A robot's curved bay door turns about a vertical axis, guided at top and bottom by rollers in arc tracks. One of these parts at each end joins the door to its rollers. From the axis: the door's inner face is at 172 mm radius and spans 52 degrees each way; its flanges offer holes at 161 mm radius, 16 and 45 degrees each side of the middle. Two rollers run at the same radius, 40 degrees each side. The top track's rims, at about 152 to 170 mm radius, can bear the door's 7 N. At the bottom two optical switches, one for each end of the door's travel, must sense the door's middle; each has a 6 mm gap, between 125 and 135 mm radius. The drive gives up to 5 N m. 4,000 a year.

Both ends of the door need the same holes, so one flat part serves top and bottom. It is laser cut from 3 mm mild steel, tapped, tumbled and zinc plated, and needs no bend.

The band runs from 150 to 171 mm radius. That covers both rims of the upper track, on which it slides and carries the door, and stays 1 mm inside the door's face. It spans 49 degrees each way, just past the outermost screws and within the door's width.

Six M3 threads lie on the 161 mm circle: four for the door, two for the roller screws. In 3 mm steel each has six turns, enough for a drive force of 5 N m / 0.161 m = 31 N.

A flag 8 mm wide reaches inward from the middle to 127 mm radius and breaks the beam of either switch. At 3 mm thick it passes the 6 mm gap with 1.5 mm on each side.

CAD program (CadQuery, mm):

```python
"""Carrier. The upper one slides on its track's rims and bears the door's 7 N; the lower one hangs clear."""

import math
import cadquery as cq


def bearing(radius, angle):
    """A place in plan, by its angle from straight ahead toward +x."""
    return (radius * math.sin(math.radians(angle)), -radius * math.cos(math.radians(angle)))


TRACK_R = 161
ROLLER_AT = 40
CARRIER_T, CARRIER_HALF, CARRIER_R, FLAG_R = 3, 49, (150, 171), 127
CARRIER_SCREWS = [bearing(TRACK_R, a) for a in (-45, -16, 16, 45)]
ROLLERS = [bearing(TRACK_R, a) for a in (-ROLLER_AT, ROLLER_AT)]

# flag for the end switches
flag = cq.Workplane("XY").center(0, -FLAG_R - 15).rect(8, 30).extrude(CARRIER_T)

carrier = (
    cq.Workplane("XY")
    .moveTo(*bearing(CARRIER_R[0], -CARRIER_HALF))
    .lineTo(*bearing(CARRIER_R[1], -CARRIER_HALF))
    .threePointArc(bearing(CARRIER_R[1], 0), bearing(CARRIER_R[1], CARRIER_HALF))
    .lineTo(*bearing(CARRIER_R[0], CARRIER_HALF))
    .threePointArc(bearing(CARRIER_R[0], 0), bearing(CARRIER_R[0], -CARRIER_HALF))
    .close()
    .extrude(CARRIER_T)
    .union(flag)
    .edges("|Z")
    .fillet(2)
    .faces(">Z")
    .workplane(origin=(0, 0, 0))
    .pushPoints(CARRIER_SCREWS + ROLLERS)
    .hole(3)
)

result = carrier
```
